Two sliding glass doors of 11.5 kg each run on this sill at the front of a prize machine. Take z from the steel rim that it stands on, y rearward from the front door's mid-plane, and x from the middle. The rim reaches from y = -11 to 34, and corner posts leave 1600 mm of length. The second door runs at y = 12. Both stand on nylon glides 9.4 wide and 50 long, whose soles are at z = 11; the doors' metal edge is at z = 18, and a door can rise 9 mm to be lifted out. Rubber stops 30 long are needed at x = 784 and -733 for the front door, mirrored for the rear one. A lock strike at each end is screwed down at x = 758 and 786, y = 28. 200 a year, in dusty rooms.

Two parallel grooves over the full width call for one constant section, so I extrude it in 6063-T6, saw it to 1598 mm and anodise it against the rubbing glides. Folded sheet could not form the thin wall that both grooves share.

Walls of 1.6 mm at 12 mm pitch leave grooves 10.4 wide, 1 mm more than the glides. The bed lies at z = 11. The walls rise 6 mm above it to z = 17: low enough for a door to clear them within its 9 mm of lift, and 1 mm below the door's metal edge. Under the bed the section is open, which saves metal.

A foot runs back to y = 33, behind the doors, so its screws stay reachable. It has three 4 mm holes for the sill itself and four for the strikes. Four 2.6 mm pilots in the bed take the screws of the rubber stops.

CAD program (build123d, mm):

```python
"""Sill track. Here y counts from the middle of the machine's depth: the front door's mid-plane is at y = -449."""

import math
from functools import cache
from build123d import *

PILOT, PASS = 2.6, 4  # holes for the 3.5 tapping screws
WEB = 1.6  # walls of the aluminium profiles
TRACK_HALF = 799
TRACK_YS = (-449, -437)
TRACK_H = 17
TRACK_FOOT = -416
TRACK_SCREW_Y, TRACK_SCREW_XS, STRIKE_SCREW_XS = -421, (-400, 0, 400), (758, 786)
SILL_GROOVE = 6
GLIDE_IN = 24
BUFFER_L = 30
SLIDER_W = 845
SLIDER_TRAVEL = 690
SLIDER_END = TRACK_HALF - BUFFER_L + GLIDE_IN
X, Y, Z = Vector(1, 0, 0), Vector(0, 1, 0), Vector(0, 0, 1)


def outline(corners):
    """A face through corners (u, v), or (u, v, radius) where they are round."""
    runs = []
    for before, corner, after in zip([corners[-1], *corners], corners, [*corners[1:], corners[0]]):
        at = Vector(*corner[:2])
        if len(corner) < 3 or not corner[2]:
            runs.append((at,))
            continue
        back, on = (Vector(*before[:2]) - at).normalized(), (Vector(*after[:2]) - at).normalized()
        half, radius = math.acos(back.dot(on)) / 2, corner[2]
        reach, rise = radius / math.tan(half), radius / math.sin(half) - radius
        runs.append((at + back * reach, at + (back + on).normalized() * rise, at + on * reach))
    edges = []
    for run, following in zip(runs, [*runs[1:], runs[0]]):
        if len(run) == 3:
            edges.append(Edge.make_three_point_arc(*run))
        if (following[0] - run[-1]).length > 1e-6:
            edges.append(Edge.make_line(run[-1], following[0]))
    return Face(Wire(edges))


def discs(d, spots=((0, 0),)):
    return [Face(Wire.make_circle(d / 2, Plane((u, v, 0)))) for u, v in spots]


def grid(us, vs):
    return [(u, v) for u in us for v in vs]


def both(spots):
    """The spots and their mirror images."""
    return [(s * u, v) for s in (-1, 1) for u, v in spots]


def pad(faces, axis, start, end, mode=Mode.ADD, turn=0):
    """Extrudes faces from start to end along "x" (drawn in y, z), "y" (in x, z) or "z" (in x, y), turned about z."""
    plane, way = {"x": (Plane.YZ.offset(start), X), "y": (Plane.XZ.offset(-start), Y), "z": (Plane.XY.offset(start), Z)}[axis]
    faces = faces if isinstance(faces, list) else [faces]
    extrude([Rot(0, 0, turn) * (plane.location * face) for face in faces], amount=end - start, dir=way.rotate(Axis.Z, turn), mode=mode)


def cut(faces, axis, start, end, turn=0):
    pad(faces, axis, start, end, Mode.SUBTRACT, turn)


def holes(d, spots, axis, start, end, turn=0):
    cut(discs(d, spots), axis, start, end, turn)


TRACK_SCREWS = grid(TRACK_SCREW_XS, [TRACK_SCREW_Y])
STRIKE_SCREWS = both(grid(STRIKE_SCREW_XS, [TRACK_SCREW_Y]))
TRACK_PITCH = TRACK_YS[1] - TRACK_YS[0]
TRACK_WALLS = [(y - WEB / 2, y + WEB / 2) for y in (TRACK_YS[0] + k * TRACK_PITCH / 2 for k in (-1, 1, 3))]
SILL_BED = TRACK_H - SILL_GROOVE
(_, SILL_FRONT), (MID_FROM, MID_TO), (SILL_REAR, SILL_BACK) = TRACK_WALLS
TRACK_SECTION = [(SILL_FRONT - WEB, 0), (SILL_FRONT, 0), (SILL_FRONT, SILL_BED - WEB), (SILL_REAR, SILL_BED - WEB), (SILL_REAR, 0), (TRACK_FOOT, 0), (TRACK_FOOT, WEB),
                 (SILL_BACK, WEB), (SILL_BACK, TRACK_H), (SILL_REAR, TRACK_H), (SILL_REAR, SILL_BED), (MID_TO, SILL_BED), (MID_TO, TRACK_H), (MID_FROM, TRACK_H),
                 (MID_FROM, SILL_BED), (SILL_FRONT, SILL_BED), (SILL_FRONT, TRACK_H), (SILL_FRONT - WEB, TRACK_H)]
BUFFER_XS = (TRACK_HALF - BUFFER_L / 2, SLIDER_END - SLIDER_W - SLIDER_TRAVEL + GLIDE_IN - BUFFER_L / 2)  # shut and open, for the front door; mirrored for the rear one
BUFFER_SPOTS = {s: grid([s * x for x in BUFFER_XS], [y]) for s, y in zip((1, -1), TRACK_YS)}


@cache
def make_sill_track():
    with BuildPart() as part:
        pad(outline(TRACK_SECTION), "x", -TRACK_HALF, TRACK_HALF)
        holes(PASS, TRACK_SCREWS + STRIKE_SCREWS, "z", 0, WEB)
        holes(PILOT, BUFFER_SPOTS[1] + BUFFER_SPOTS[-1], "z", SILL_BED - WEB, SILL_BED)
    return part.part


result = make_sill_track()
```
